Two small rollers ahead of a toy forklift's wheels catch it when a load makes it nod forward. Each sits on the inner side of a leg, and the leg's inner face is the datum. A headed pin comes through the leg from outside: its 4 mm journal turns in the leg's 4.3 mm bore, and its 3 mm end, 4.4 mm long and with six crush ribs that measure 3.09 mm across, stands out inward from a shoulder 0.1 mm inside the datum. The pin's axis is 11.3 mm above the floor, and on level ground the roller must hang at least 1 mm clear. It then meets the floor with up to 1 N at 80 mm/s. Small steps and card edges should not stop it. The yearly need is 120,000.

The roller has to turn with the pin, since the pin's journal already is the bearing. So its hub has a 3 mm socket that grips the pin's end, and the hub's face meets the pin's shoulder.

A diameter of 20 mm leaves 1.3 mm to a level floor and is large enough to climb a card edge. The rim is 4.8 mm wide and slightly crowned, so it rolls on its middle even if the leg leans.

The hub is 6.2 mm long and longer than the pin's end, so nothing pokes through. A 1.6 mm web joins it to a rim about 1.7 mm thick, which keeps the sections even and saves plastic.

ABS carries 1 N easily. Web and rim open to both sides, so a two-plate mould parts at the crown.

The model, in CadQuery:

```python
"""Roller."""

from math import radians, tan
import cadquery as cq

GRIP, LEAD = 2.5, 3  # pegs and sockets are straight for this length, then taper by this angle
PIN_PEG = (3, 4.4)
ROLLER_D = 20


def make_roller():
    """Drawn inward from the face on which its pin seats."""
    rim = ROLLER_D / 2
    bore = PIN_PEG[0] / 2
    bore_end = bore - (6.2 - GRIP) * tan(radians(LEAD))
    return (
        cq.Workplane("XZ")
        .polyline([(bore, 0), (3.3, 0), (3.4, -3), (rim - 1.7, -3), (rim - 1.6, -1.4), (rim - 0.1, -1.4), (rim, -3.8), (rim - 0.1, -6.2), (rim - 1.6, -6.2), (rim - 1.7, -4.6), (3.4, -4.6), (3.3, -6.2), (bore_end, -6.2), (bore, -GRIP)])
        .close()
        .revolve(360, (0, 0), (0, 1))
        .edges(cq.selectors.RadiusNthSelector(-2))
        .fillet(0.6)
    )


result = make_roller()
```
